Each breaker bay of a power cabinet stands on its own base, 1168 mm wide. The part wanted is the base's front, which also lets a forklift in. Measure x from the left end, z from the room floor.

- Behind it, 40 mm from the cabinet's front face, stand the flat tabs of four members. They are tapped M8 at x 27, 52, 593, 740, 1116 and 1141, each at z 43, 68 and 93.
- Two ties further back have fork openings of 308 x 78 mm, centred at x 382 and 938, z 68. The forks must reach them.
- The bay's floor plate lies at z 127. Seven holes for M8, 152.4 mm apart about the middle, lie 20 mm behind the front face.
- A fork can press up with 10 kN. The ties and the floor's 50 mm front sill share it.
- Two anchors of the site need 14 mm holes, reached from the front.
- Yearly need: 120.

This front must carry the floor's edge, pass two forks and be screwed to four members. A channel of 4 mm S235, laser cut, folded and powder coated, does all three. It is 127 high and 40 deep.

Its flanges point forward, so the web lies flat on the members' tabs and a driver reaches all 18 screws from the front. Their holes are 9 mm, which leaves an M8 0.5 mm each way for errors of the folded tabs. The two anchor holes in the lower flange are reached from the same side.

The openings match those of the ties, 308 x 78, with 8 mm corners. Between them 248 mm of web remains, which takes the two middle rows of screws. Above them the rail is only 20 mm high, so it leans on the floor's sill and the ties when a fork lifts.

The upper flange is tapped M8 at seven points. Two of them lie over each opening and tie the thin strip to the floor.

CAD program (FreeCAD, mm):

```python
"""Bay front rail."""

import FreeCAD as App
import Part
from FreeCAD import Vector

BEND_R = 3  # inside; one thickness in thicker sheet
BASE_T = 4
CLEAR = {4: 4.5, 5: 5.5, 6: 6.6, 8: 9, 10: 11, 16: 17.5}  # clearance holes by thread
BREAKER_W = 1168
BASE_H = 127
BASE_FLANGE = 40
FORK_Z, FORK_H, FORK_R = 68, 78, 8
BAY_FORK_W, BAY_FORK_XS = 308, (382, 938)
BASE_BOLT_ZS = (43, 68, 93)
TAB_BOLT = 24
END_TAB_BOLTS = (27, 52)
BAY_ENDS = ((0, 1), (BREAKER_W, -1))
BAY_STRUTS = ((617, -1), (716, 1))
FLOOR_BOLT_Y, FLOOR_BOLT_PITCH = 20, 152.4
ANCHOR_D, ANCHOR_Y, ANCHOR_INSET = 14, 16, 100
BAY_BOLT_XS = [x + way * b for x, way in BAY_ENDS for b in END_TAB_BOLTS] + [x + way * TAB_BOLT for x, way in BAY_STRUTS]


def bent_block(y0, y1, z0, z1, r):
    """Block along the rail, with its two long edges at y1 rounded."""
    block = Part.makeBox(BREAKER_W, y1 - y0, z1 - z0, Vector(0, y0, z0))
    edges = [e for e in block.Edges if e.BoundBox.XLength > 1 and abs(e.CenterOfMass.y - y1) < 0.01]
    return block.makeFillet(r, edges)


def window(x, z):
    block = Part.makeBox(BAY_FORK_W, BASE_FLANGE, FORK_H, Vector(x - BAY_FORK_W / 2, 0, z - FORK_H / 2))
    return block.makeFillet(FORK_R, [e for e in block.Edges if e.BoundBox.YLength > 1])


floor_xs = [BREAKER_W / 2 + k * FLOOR_BOLT_PITCH for k in range(-3, 4)]
anchor_xs = (ANCHOR_INSET, BREAKER_W - ANCHOR_INSET)

r = max(BASE_T, BEND_R)
outside = bent_block(0, BASE_FLANGE, 0, BASE_H, r + BASE_T)
inside = bent_block(-1, BASE_FLANGE - BASE_T, BASE_T, BASE_H - BASE_T, r)
rail = outside.cut(inside)

cuts = [window(x, FORK_Z) for x in BAY_FORK_XS]
cuts += [Part.makeCylinder(8 / 2, BASE_T, Vector(x, FLOOR_BOLT_Y, BASE_H - BASE_T)) for x in floor_xs]
cuts += [Part.makeCylinder(ANCHOR_D / 2, BASE_T, Vector(x, ANCHOR_Y, 0)) for x in anchor_xs]
cuts += [
    Part.makeCylinder(CLEAR[8] / 2, BASE_FLANGE, Vector(x, 0, z), Vector(0, 1, 0))
    for x in BAY_BOLT_XS
    for z in BASE_BOLT_ZS
]

result = rail.cut(cuts)
Part.show(result)
```
